Two of these stiffen the cantilevered shelf from which a palletizing robot hangs, one at each side, and tie it to the lift carriage; 100 are needed a year, for dry indoor use. Measured forward from the lift-rail plane and up from the shelf's underside, the shelf's top lies at 20 and runs from 60 to 850 forward, with M6 screws rising 15 mm above it at 110, 240, 370 and 500. A carriage cheek offers a flat side face, 6 mm outward of the M6 line, from 30 to 60 forward, up to 137 high; its M8 screws come through 9 mm holes at 46 forward, 38, 66 and 113 high, and project 10 mm. Two cross plates bolt to the inner face by M5 screws, at 421 forward, 50 and 62 high, and at 290 forward, 99 and 111 high, and each piece carries about 160 N m at the cheek.

The moment is greatest at the cheek and fades toward the arm, so the plate is 120 high at the back and tapers to 43 at its tip, 530 forward. In 12 mm 6061 the full height, less its three M8 holes, has about 23,900 mm³ and sees 160,000 / 23,900 = 6.7 MPa, so stress does not set the thickness. The edge threads do: 12 leaves 3 mm of metal on each side of an M6.

The three M8 threads go right through the plate, the outer two 75 apart. The outermost takes about 2.3 kN. It lies loose in the cheek's 9 mm hole, so friction must carry this: at 0.15 that needs 2.3 / 0.15 = 15.3 kN of clamping, which an M8 of class 8.8 just gives at 25 N m. Should the joint slip, the thread sees 28 MPa of bearing pressure over its 10 mm. The M6 threads in the lower edge are 17 deep for 15 mm of screw.

The outline is cut from flat plate and the holes are drilled in a jig. Every hole in the face goes through, so the same piece serves left and right.

The part in build123d (millimetres):

```python
"""Gusset. y = 0 is the lift-rail plane, and forward is toward -y; z = 0 is the shelf's underside."""

from build123d import *

PITCH = {2: 0.4, 2.5: 0.45, 3: 0.5, 4: 0.7, 5: 0.8, 6: 1, 8: 1.25, 10: 1.5, 12: 1.75, 16: 2}
CLEAR = {2.5: 2.9, 3: 3.4, 4: 4.5, 5: 5.5, 6: 6.6, 8: 9, 10: 11}
POINT = 0.3  # height of a 118 degree drill point over its diameter
SHELF_THICK = 20
GUSSET_THICK, GUSSET = 12, [(-32, 140), (-70, 140), (-340, 116), (-530, 63)]  # y and height along the top edge
RAM_Z = 56
RAM_Y = -415
RAM_PLATE = (12, 60)
VALVE_PLATE, VALVE_Y, VALVE_Z = (10, 86), -295, 92  # the plate's thickness and height, its face, and its lower edge
X = Vector(1, 0, 0)
Z = Vector(0, 0, 1)
CUT = Mode.SUBTRACT


def facing(way, *points):
    """Places at points, with their z along way."""
    return [Plane(p, z_dir=way).location for p in points]


def half_section(points, edge=0.4):
    """The sketch of a turned piece from (diameter, z). Square outside corners are broken by edge, or by a third number."""
    corners = [Vector(p[0] / 2, p[1]) for p in points]
    sense = sum(a.cross(b).Z for a, b in zip(corners, corners[1:] + corners[:1]))
    outline = []
    for k, here in enumerate(corners):
        back, on = corners[k - 1] - here, corners[(k + 1) % len(corners)] - here
        size = points[k][2] if len(points[k]) > 2 else edge
        square = abs(back.dot(on)) < 1e-6 and on.cross(back).Z * sense > 0 and here.X > 0
        if size and square and min(back.length, on.length) > 2.2 * size:
            outline += [here + back.normalized() * size, here + on.normalized() * size]
        else:
            outline.append(here)
    return Plane.XZ * Face(Wire.make_polygon(outline))


def turned(points, edge=0.4, mode=Mode.ADD):
    """Revolves a half section about z, at each current place."""
    add(Solid.revolve(half_section(points, edge), 360, Axis.Z), mode=mode)


def drilled(places, d, depth, blind=False):
    """Plain holes; a blind one ends in the drill's point."""
    with Locations(*places):
        turned([(0, 0.5), (d, 0.5), (d, -depth), (0, -depth - blind * POINT * d)], 0, CUT)


def tapped(places, size, depth):
    """Blind threads, drilled three pitches deeper."""
    core, floor = round(size - PITCH[size], 1), depth + 3 * PITCH[size]
    with Locations(*places):
        turned([(0, 0), (size, 0), (size, -depth), (core, -depth), (core, -floor), (0, -floor - POINT * core)], 0, CUT)


GUSSET_SCREWS = [(-46, z) for z in (38, 66, 113)]
GUSSET_FEET_Y = (-110, -240, -370, -500)
RAM_PLATE_SCREWS = [(RAM_Y - RAM_PLATE[0] / 2, RAM_Z + z) for z in (-6, 6)]
VALVE_SCREWS = [(VALVE_Y + VALVE_PLATE[0] / 2, VALVE_Z + z) for z in (7, 19)]


def across(x, points, way=X):
    return facing(way, *[(x, y, z) for y, z in points])


with BuildPart() as gusset:
    with BuildSketch(Plane.YZ):
        Polygon((GUSSET[0][0], SHELF_THICK), *GUSSET, (GUSSET[-1][0], SHELF_THICK), align=None)
    extrude(amount=GUSSET_THICK)
    drilled(across(GUSSET_THICK, GUSSET_SCREWS), 8, GUSSET_THICK)
    drilled(across(GUSSET_THICK, RAM_PLATE_SCREWS + VALVE_SCREWS), CLEAR[5], GUSSET_THICK)
    tapped(facing(-Z, *[(GUSSET_THICK / 2, y, SHELF_THICK) for y in GUSSET_FEET_Y]), 6, 17)

result = gusset.part
```
